To shift a bale clamp sideways, a 30 mm plunger, 260 mm long, pushes out of a closed housing at 160 bar with 11.3 kN. From the housing's mouth, a gland with an M54x1.5 thread and a 50 mm sealing land reaches 52 mm deep and guides the plunger, whose inner end lies 137 mm deep at mid-travel, moves 80 mm each way and must stop on the housing. The oil port, for a boss with a 9.8 mm spigot, must open beside the gland's nose, between 34 and 52 mm; the axis lies 30 mm above the hook on which the housing is welded, and the same blank must serve the left side, where the hole for an M10 screw goes 25 mm deep at 242 mm. The clamp needs 200 right-hand ones a year.

A blind hole in solid 60 mm S355 bar closes the end without a weld under pressure, and a 60 mm bar puts the axis 30 mm above the hook.

The floor is 217 mm deep, the plunger's 137 mm plus 80 mm of travel, so the plunger's end is the stop. The housing is 274 mm long. That leaves 57 mm solid, enough for the left side's screw at 242 mm.

Only the first 60 mm is bored to 50 mm for the gland. The 8 mm left behind the gland's nose lets oil past from the port at 46 mm. Beyond that the bore is 35 mm, 2.5 mm clear of the plunger all round. The gland does the guiding, so this bore needs no fine finish.

The thinnest wall under pressure is 5 mm: 16 x 50 / (2 x 5) = 80 MPa. The closed end is rounded to 10 mm.

The part in CadQuery (millimetres):

```python
"""Right shift barrel."""

import cadquery as cq

BARREL_D = 60
BORE = 50  # bored in the solid bar, for the gland
MOUTH_D, MOUTH_PITCH, MOUTH_L, MOUTH_LEAD = 54, 1.5, 19, 3  # M54x1.5
GLAND_L = 52
PORT_AT, PORT_HOLE = 46, 10  # from the barrel's mouth
SHIFT_MOUTH = 133
SHIFT_BARREL_L = 274
SHIFT_END_R = 10
SHIFT, RAM_L, SHIFT_BORE = 80, 260, 35
LUG_WEB = 20
SHIFT_FLOOR, SHIFT_STEP = LUG_WEB / 2 + RAM_L + SHIFT - SHIFT_MOUTH, GLAND_L + 8  # oil passes between the gland's nose and the step


def turned(outline):
    """A half section of (diameter, z) corners, revolved about z."""
    return (
        cq.Workplane("XZ")
        .polyline([(d / 2, z) for d, z in outline])
        .close()
        .revolve(360, (0, 0, 0), (0, 1, 0))
    )


MOUTH = [(MOUTH_D + 1, 0), (MOUTH_D, -0.5), (MOUTH_D, -MOUTH_L), (MOUTH_D - MOUTH_PITCH, -MOUTH_L), (BORE, -MOUTH_L - MOUTH_LEAD)]

barrel = turned([
    (BARREL_D, 0),
    *MOUTH,
    (BORE, -SHIFT_STEP),
    (SHIFT_BORE, -SHIFT_STEP),
    (SHIFT_BORE, -SHIFT_FLOOR),
    (0, -SHIFT_FLOOR),
    (0, -SHIFT_BARREL_L),
    (BARREL_D, -SHIFT_BARREL_L),
])
barrel = barrel.faces("<Z").edges().fillet(SHIFT_END_R)

# the port, through the +y wall only
port = cq.Workplane("XZ", origin=(0, 0, -PORT_AT)).circle(PORT_HOLE / 2).extrude(-BARREL_D)

result = barrel.cut(port)
```
